The pump's welded middle is in full view, and this panel hides it, one in front and one behind. Use the pump's centre line, the floor and the panel's own front plane as datums. The body wall is 2 mm behind the front plane.

Four welded bosses, tapped M4, face sideways. Their ends are 72.7 mm left and right of centre, their axes 22 mm behind the front plane, at 25 and 266 mm above the floor. Being welded, they can be half a millimetre out. Magnet yokes start 75 mm from centre each side and cover the screws. On top, a separate 0.76 mm trim lies with its upper face at 290 mm; its edge comes within 1.8 mm of the front plane and needs support. The pump's round neck rises through the trim; 288.5 mm above the floor its front is 6.6 mm behind the front plane. There is no load beyond handling, but the pump is baked at up to 450 °C. Make 1,000 a year.

With no load but handling, thin sheet is enough: 0.76 mm 304L, laser cut, bent and polished. It needs no paint, which a 450 °C bake would spoil.

The panel is a shallow U, 147 mm wide outside, so its sides lie on the boss ends and keep 1.5 mm from the yokes. The sides are 28 mm deep, 6 mm past the screws. All four screws then sit in the sides, where the yokes hide them, and the front stays plain. Holes of 5 mm on M4 screws take up the bosses' half millimetre.

At the top a lip turns back 6 mm, with its upper face at 289.2 mm. It stiffens the top edge and carries the trim, which overlaps it by about 4 mm. It can't be deeper, as it ends 0.6 mm short of the neck. The front starts 1 mm above the floor, so the panel never bears the pump's weight.

The model, in FreeCAD:

```python
"""Cover panel."""

import FreeCAD as App
import Part
from FreeCAD import Vector

COVER_T, COVER_R = 0.76, 1
DEPTH = 132
HEIGHT = 290
YOKE_X = 75  # the yokes' mouths
M4_LOOSE = 5
COVER_X = YOKE_X - 1.5
PANEL_FROM, PANEL_LIP, PANEL_SIDE, SIDE_FROM, SIDE_TO = 1, 6, 28, 6, HEIGHT - 3
COVER_SCREW_Y, COVER_SCREW_Z = 44, (25, 266)


def rounded(box, r, z):
    """The box with those edges of its y-min face rounded whose middles are at height z."""
    y = box.BoundBox.YMin
    edges = [e for e in box.Edges
             if abs(e.CenterOfMass.y - y) < 0.01 and abs(e.CenterOfMass.z - z) < 0.01]
    return box.makeFillet(r, edges)


# The face with its two sides
side_h = SIDE_TO - SIDE_FROM
side_mid = (SIDE_FROM + SIDE_TO) / 2
inner_x = COVER_X - COVER_T
outer = Part.makeBox(2 * COVER_X, PANEL_SIDE, side_h, Vector(-COVER_X, 0, SIDE_FROM))
inner = Part.makeBox(2 * inner_x, PANEL_SIDE - COVER_T, side_h, Vector(-inner_x, COVER_T, SIDE_FROM))
sides = rounded(outer, COVER_R + COVER_T, side_mid).cut(rounded(inner, COVER_R, side_mid))

# The face with its lip at the top, between the side bends
lip_x = COVER_X - COVER_R - COVER_T
top = HEIGHT - COVER_T
outer = Part.makeBox(2 * lip_x, PANEL_LIP, top - PANEL_FROM, Vector(-lip_x, 0, PANEL_FROM))
inner = Part.makeBox(2 * lip_x, PANEL_LIP - COVER_T, top - COVER_T - PANEL_FROM,
                     Vector(-lip_x, COVER_T, PANEL_FROM))
lip = rounded(outer, COVER_R + COVER_T, top).cut(rounded(inner, COVER_R, top - COVER_T))

panel = sides.fuse(lip).removeSplitter()

# Screw holes through both sides
for z in COVER_SCREW_Z:
    start = Vector(-COVER_X - 1, DEPTH / 2 - COVER_SCREW_Y, z)
    panel = panel.cut(Part.makeCylinder(M4_LOOSE / 2, 2 * COVER_X + 2, start, Vector(1, 0, 0)))

result = panel
Part.show(result)
```
